Opposite the driven side of a robot's lower arm, a second side piece steadies shoulder and elbow and carries the cables. Measure from the shoulder axis: x forward, z up, y outward from the housings' side; they end at y = 0, and this part starts at 2.5.

Ball bearings 70 × 90 × 10 sit on trunnions at z = 0 and z = 290, filling y = 2.5 to 12.5. The driven side already fixes the 290, so small errors between the two sides must do no harm. Allow 300 N radially at each bearing.

A 22 mm tie bar with an M8 thread ends at x = −30, z = 66, y = 4. Eleven leads leave one trunnion, climb the outer side as a row 47 mm wide, held down at z = 128 and 146, and enter the other. A cover closes that side by M4 screws at (±38, 52), (±32, 110) and (±32.5, 215). An earth lead ends here too. 1,000 a year.

Two bearing rings joined by a plate with a cable trough is a natural casting: A356 in sand, 14 mm thick, which holds the 10 mm bearings with a 4 mm lip behind them. The lip's opening is about 82 mm, wide enough for the leads and clear of the inner ring.

If both bearings were pressed in, any difference from the driven side's 290 mm would load them. So only the shoulder bearing is a press fit and locates the part. The elbow's seat is 0.3 mm larger than its bearing. The ring finds its own place there, and retaining compound sets round it.

The leads lie in a trough 7 mm deep, cast in place, so that half the thickness remains as floor. M3 threads at x = ±28.5 beside it take the clamps.

The tie bar meets a spot face 1.5 mm deep and is held by a screw in a 9 mm clearance hole. With no pilot there, it cannot fight the bearing for position. The outer face is milled flat for the cover.

The part in CadQuery (millimetres):

```python
"""Support cheek.

x and z are the brief's. y is counted from the arm's middle plane and runs the other way:
the brief's y = 0 is y = -70.5 here, and outward is -y.
"""

import math
import cadquery as cq

PITCH = {3: 0.5, 4: 0.7}
CLEAR = {8: 9}
LEAD_IN = 0.5  # chamfer of seats and spigots
TIGHT = 0.02  # comes off a hole that a dowel or a large bearing is pressed into
STOCK = 2.5  # on the machined faces of castings
SPOT = 1.5  # depth of a spot face in a cast skin
DRAFT = 1.5


def polar(radius, angle, centre=(0, 0)):
    return centre[0] + radius * math.cos(math.radians(angle)), centre[1] + radius * math.sin(math.radians(angle))


def abreast(*points):
    """Each point, and its mirror image about the second coordinate's axis."""
    return [(side * u, v) for u, v in points for side in (1, -1)]


def grown(circles, by):
    return [(u, v, r + by) for u, v, r in circles]


def rounded(u0, u1, v0, v1, r):
    """The chain of circles of a rectangle with round corners."""
    return [(u1 - r, v0 + r, r), (u1 - r, v1 - r, r), (u0 + r, v1 - r, r), (u0 + r, v0 + r, r)]


LOWER_ARM = 290
J3_AT = (0, LOWER_ARM)
BEARINGS = {"6814": (70, 90, 10)}
CHEEK_GAP, CHEEK_SPLIT = 73, 87  # from the arm's middle plane
TRUNNION, SUPPORT_BEARING, TRUNNION_LENGTH = BEARINGS["6814"]
CHEEK_WAIST = 38
CHEEK_SWEEP = 640
CHEEK = [(0, 0, 54), (CHEEK_WAIST + CHEEK_SWEEP, 155, -CHEEK_SWEEP), (*J3_AT, 51), (-CHEEK_WAIST - CHEEK_SWEEP, 155, -CHEEK_SWEEP)]
TIE_AT = [(-30, 66)]
TIE = 22
TIE_HALF = CHEEK_GAP + SPOT
CHEEK_SCREWS = abreast((38, 52), (32, 110), (32.5, 215))
CHEEK_SEATS = [((0, 0), SUPPORT_BEARING - TIGHT), (J3_AT, SUPPORT_BEARING + 0.3)]
CHEEK_OPENING, CHANNEL, CHANNEL_FLOOR = 82, rounded(-25, 25, 86, 232, 12), 80
CHEEK_EARTH_TAP = [(27, 72)]
CLAMP_HEIGHTS = (128, 146)
CLAMP_BOLT = 28.5
CLAMP_TAPS = abreast(*[(CLAMP_BOLT, z) for z in CLAMP_HEIGHTS])


def tangents(circles):
    """The straight runs of a belt laid anticlockwise round (u, v, radius); a negative radius is hollow."""
    runs = []
    for (u0, v0, r0), (u1, v1, r1) in zip(circles, circles[1:] + circles[:1]):
        normal = math.degrees(math.atan2(v1 - v0, u1 - u0) - math.acos((r0 - r1) / math.hypot(u1 - u0, v1 - v0)))
        runs.append((polar(r0, normal, (u0, v0)), polar(r1, normal, (u1, v1))))
    return runs


def upright(circles, start, end, draft, edge):
    """A symmetrical outline drawn out along +y from start to end, narrowing by its draft, its far edge rounded."""
    runs = tangents(circles)
    plane = cq.Plane(origin=(0, start, 0), xDir=(-1, 0, 0), normal=(0, 1, 0))
    profile = cq.Workplane(plane).moveTo(*runs[0][0])
    for (_, b), (c, _) in zip(runs, runs[1:] + runs[:1]):
        profile = profile.lineTo(*b).tangentArcPoint(c, relative=False)
    return profile.close().extrude(end - start, taper=draft).faces(">Y").edges().fillet(edge)


def spun(points):
    """A profile of (radius, y), revolved about y."""
    return cq.Workplane("XY").polyline(points).close().revolve(360, (0, 0), (0, 1))


def tap(size, depth):
    """A blind tapped hole, its mouth on y = 0. Threads are plain, at the major diameter."""
    r = size / 2
    core, bottom = r - PITCH[size] / 2, depth + 2 * PITCH[size]
    return spun([(0, 0), (r, 0), (r, depth), (core, depth), (core, bottom), (0, bottom + 0.36 * core)])


def seat(d, depth):
    """A bored seat with a lead-in, its mouth on y = 0."""
    r = d / 2
    return spun([(0, 0), (r + LEAD_IN, 0), (r, -LEAD_IN), (r, -depth), (0, -depth)])


# cast skin, with its bearing openings and channel
cheek = upright(CHEEK, -CHEEK_SPLIT - STOCK, -CHEEK_GAP, DRAFT, 4)
openings = (
    cq.Workplane("XZ", origin=(0, 1 - CHEEK_GAP, 0))
    .pushPoints([at for at, _ in CHEEK_SEATS])
    .circle((CHEEK_OPENING + 1) / 2)
    .extrude(CHEEK_SPLIT + STOCK + 2 - CHEEK_GAP, taper=2)
)
core = upright(grown(CHANNEL, 1), -CHEEK_SPLIT - 15, -CHANNEL_FLOOR, 3, 3)
cheek = cheek.cut(openings).cut(core)

# the casting's stock comes off the joint face
stock = cq.Workplane("XZ", origin=(0, -CHEEK_SPLIT, 0)).rect(1000, 1000).extrude(STOCK + 1)
cheek = cheek.cut(stock)

# bearing seats
for (x, z), d in CHEEK_SEATS:
    cheek = cheek.cut(seat(d, TRUNNION_LENGTH).translate((x, -CHEEK_GAP, z)))

# spot face and screw hole of the tie
tie_face = (
    cq.Workplane("XZ", origin=(0, -TIE_HALF, 0))
    .pushPoints(TIE_AT)
    .circle((TIE + 1) / 2)
    .extrude(-(SPOT + STOCK + 1))
)
tie_hole = (
    cq.Workplane("XZ", origin=(0, -CHEEK_SPLIT, 0))
    .pushPoints(TIE_AT)
    .circle(CLEAR[8] / 2)
    .extrude(-(CHEEK_SPLIT - TIE_HALF + 1))
)
cheek = cheek.cut(tie_face).cut(tie_hole)

# taps for the cover, the clamps and the earth
for points, size, depth in ((CHEEK_SCREWS, 4, 8), (CLAMP_TAPS, 3, 7), (CHEEK_EARTH_TAP, 4, 9)):
    for x, z in points:
        cheek = cheek.cut(tap(size, depth).translate((x, -CHEEK_SPLIT, z)))

result = cheek
```
